A robot sprays paint between two upright discs that roll on the grass, each on its own arm. Design the arm, 600 a year. From its pivot, where a 14 mm sleeve with a 24 mm flange is clamped on by a nut, the disc's axle is 211 mm away and turns in a bush pressed into a 14 mm seat. A 6 mm rod, shared by both arms, crosses the line between them at 84 mm and lifts the discs; one disc must still be able to ride up 15 mm without the other. An 8 mm stop pin sits 36 mm from the pivot, 55.5° above that line. A boot may hit the disc's axle sideways with 100 N. Wet paint and grit are constant.

The arm is a flat plate, so laser cutting makes it whole and only the seats need reaming. 6061-T6 is light enough for the disc to follow the turf; hard anodising resists grit.

The rod runs in a curved slot instead of a hole. It gives the arm 5° of free swing, which is 18 mm along the disc's path. The arm is drawn sloping down to the disc at 34.5°, with the disc 13 mm off the ground. On level ground, with the pivot 198 mm up and a disc of 130 mm, it slopes at 39°, so the disc rises only 14.8 mm, just short of the 15 needed. The slot must run 1° further, or 1.5 mm, at the end away from the horn; the disc then rises 17.8 mm.

That slot is also the weak point. The arm tapers from 38 to 24 mm and is about 32 mm wide there; the slot takes 13 of them. With 6 mm thickness, 19 mm leave about 115 mm³. A 100 N knock 127 mm further out gives 110 MPa, against about 275 at yield; the longer slot makes it 120.

A horn beside the pivot carries the stop pin in a 7.96 mm hole, a press fit. The sleeve's hole is 14.1 mm, since a nut clamps it.

The model, in build123d:

```python
"""Disc arm. The pivot is the origin and the disc lies along x; what is above that line in the robot lies toward -y here. It hangs on the lift rod by the end of a slot, which lets it rise without the other arm."""

import math
from build123d import *

def sin(degrees):
    return math.sin(math.radians(degrees))


def cos(degrees):
    return math.cos(math.radians(degrees))


Z = Vector(0, 0, 1)
UP = (Align.CENTER, Align.CENTER, Align.MIN)
ARM_LENGTH, ARM_SLOPE, ARM_FLOAT, ROD_RADIUS, LIFT = 211, 34.5, 5, 84, (-13, 21)
ARM_T, ARM_ENDS = 6, (19, 12)  # radii at pivot and disc; at its slot the arm bears a side knock of 165 N on the disc's rim
STOP_PIN_HOLE = 7.96
STOP_RADIUS = 36
STOP_RISE = 8
HORN_R = 9
CUT_PLAY = 0.4
SLEEVE_D = 14
ARM_BORE = SLEEVE_D + 0.1
DISC_BUSH_D = 14
ROD_D = 6


def seat(at, axis=Z, across=None):
    """A place whose z points along the axis."""
    return Location(Plane(Vector(at), x_dir=across, z_dir=Vector(axis)))


def rod(d, start, axis, length, mode=Mode.ADD):
    with Locations(seat(start, axis)):
        Cylinder(d / 2, length, align=UP, mode=mode)


def hole(d, start, axis, depth):
    rod(d, start, axis, depth, Mode.SUBTRACT)


def link(circles, plane, start, end, mode=Mode.ADD):
    """The smooth outline round circles (u, v, radius), given anticlockwise, extruded."""
    pairs = list(zip(circles, circles[1:] + circles[:1]))
    sides = [math.degrees(math.atan2(b[1] - a[1], b[0] - a[0]) - math.acos((a[2] - b[2]) / math.dist(a[:2], b[:2]))) for a, b in pairs]
    rim = lambda c, angle: (c[0] + c[2] * cos(angle), c[1] + c[2] * sin(angle))
    with BuildSketch(plane.offset(start)) as sketch:
        with BuildLine():
            for (a, b), this, following in zip(pairs, sides, sides[1:] + sides[:1]):
                Line(rim(a, this), rim(b, this))
                ThreePointArc(rim(b, this), rim(b, this + (following - this) % 360 / 2), rim(b, following))
        make_face()
    extrude(sketch.sketch, end - start, dir=plane.z_dir, mode=mode)


HORN_ANGLE = ARM_SLOPE - LIFT[0] + STOP_RISE
HORN_AT = (STOP_RADIUS * cos(HORN_ANGLE), -STOP_RADIUS * sin(HORN_ANGLE))
ARM_SEATS = [(ARM_BORE, (0, 0)), (DISC_BUSH_D, (ARM_LENGTH, 0)), (STOP_PIN_HOLE, HORN_AT)]

width, top = ROD_D + 2 * CUT_PLAY, ARM_T / 2
half = ARM_FLOAT / 2 - math.degrees(CUT_PLAY / ROD_RADIUS)
with BuildPart() as part:
    link([(0, 0, ARM_ENDS[0]), (ARM_LENGTH, 0, ARM_ENDS[1])], Plane.XY, -top, top)
    link([(0, 0, ARM_ENDS[0] - 2), (*HORN_AT, HORN_R), (STOP_RADIUS, 0, 14)], Plane.XY, -top, top)  # horn for the stop pin
    for d, at in ARM_SEATS:
        hole(d, (*at, -top), Z, ARM_T)
    with BuildSketch(Plane.XY.offset(-top)):
        with BuildLine(mode=Mode.PRIVATE) as arc:
            CenterArc((0, 0), ROD_RADIUS, -half, 2 * half)
        SlotArc(arc.line.edge(), width)
    extrude(amount=ARM_T, mode=Mode.SUBTRACT)

result = part.part
```
